- A plain bearing for the main pivots of a hydraulic grapple: two in each shell's hub and two in the cylinder's base eye.
- Runs on a hardened, ground pin of 49.92 mm.
- Sits in a 56 mm bore, with 50 mm of length available from the hub's end face.
- In the shell with separate hubs, grease arrives through the hub's wall 10 mm from one end of the bush. In the other places it arrives in the space between the two bushes.
- Load: up to 80 kN across the pin, while swinging through less than 60° in about a second, many times an hour.
- Water and grit outside; greased by hand.
- A depot fitter must be able to take out a worn one and fit a new one.
- 1,200 a year, plus spares.

Slow swinging under high load, with grease that is sometimes late, suits phosphor bronze on a hardened pin. The bush wears first and is the cheaper part to replace.

It is 50 mm long with a 3 mm wall. A groove 6 mm wide takes some of the length, so the pressure is 80,000 / (50 × 44) = 36 MPa.

The groove is 1 mm deep and centred 10 mm from one end, in line with the grease entry. A 5 mm hole leads into it, so the same bush serves every position.

The outside is 56.09 mm for a 56 mm seat, a press fit that needs no other fixing. Pressing closes the bore by about as much, so it is turned to 50.08 mm and needs no reaming afterwards. Chamfers of 0.5 mm start the bush in its seat.

Turning from cored bar wastes less bronze than solid.

CAD program (build123d, mm):

```python
"""Pivot bush."""

from math import cos, dist, radians, sin, tan
from build123d import *

def polar(radius, angle, centre=(0, 0)):
    return centre[0] + radius * cos(radians(angle)), centre[1] + radius * sin(radians(angle))


DRILL_POINT = 140
GREASE_WAY = 5
PRESS = 0.09
PIVOT_D, PIVOT_SEAT, PIVOT_BUSH_L = 50, 56, 50
GREASE_AT = 10  # from a bronze bush's end


def chamfered(profile):
    """A turned profile as plain (diameter, height) points, with its chamfers worked in."""
    points = []
    for k, (d, z, *size) in enumerate(profile):
        for other in (profile[k - 1], profile[(k + 1) % len(profile)]) if size else ():
            share = size[0] / dist((d / 2, z), (other[0] / 2, other[1]))
            points.append((d + (other[0] - d) * share, z + (other[1] - z) * share))
        points += [] if size else [(d, z)]
    return points


def half_section(outside, inside=None):
    return chamfered(outside + (inside or [(0, outside[0][1]), (0, outside[-1][1])])[::-1])


def turned(outside, inside=None):
    with BuildSketch(Plane.XZ) as sketch:
        Polygon(*[(d / 2, z) for d, z in half_section(outside, inside)], align=None)
    return sketch.sketch


def band(inner, outer, start, width):
    inner, outer = sorted((inner, outer))
    return turned([(outer, start), (outer, start + width)], [(inner, start), (inner, start + width)])


def sleeve(outer, inner, length, size=1):
    return [(outer, 0, size), (outer, length, size)], [(inner, 0, size), (inner, length, size)]


class Drilled(BasePartObject):
    """A blind hole toward -z that ends in the drill's point."""

    def __init__(self, d, depth, flat=False):
        hole = Solid.make_cylinder(d / 2, depth, Plane((0, 0, 0), z_dir=(0, 0, -1)))
        if not flat:
            hole = hole.fuse(Solid.make_cone(d / 2, 0, d / 2 / tan(radians(DRILL_POINT / 2)), Plane((0, 0, -depth), z_dir=(0, 0, -1))))
        super().__init__(hole, mode=Mode.SUBTRACT)


def radial(radius, angle, z):
    """A place on a drum: z points outward, y up."""
    return Plane((*polar(radius, angle), z), x_dir=(*polar(1, angle + 90), 0), z_dir=(*polar(1, angle), 0)).location


def grease_groove(bore):
    return bore + 2, GREASE_AT - 3, 6


def bush_profile(bore, seat, length, press=PRESS):
    return sleeve(seat + press, bore + press - 0.01, length, 0.5)


def bush(bore, seat, length, groove, press=PRESS):
    with BuildPart() as part:
        revolve(turned(*bush_profile(bore, seat, length, press)))
        revolve(band(bore - 1, *groove), mode=Mode.SUBTRACT)
    return part.part


with BuildPart() as part:
    add(bush(PIVOT_D, PIVOT_SEAT, PIVOT_BUSH_L, grease_groove(PIVOT_D)))
    with Locations(radial(PIVOT_SEAT / 2 + 1, 0, GREASE_AT)):
        Drilled(GREASE_WAY, PIVOT_SEAT / 2)

result = part.part
```
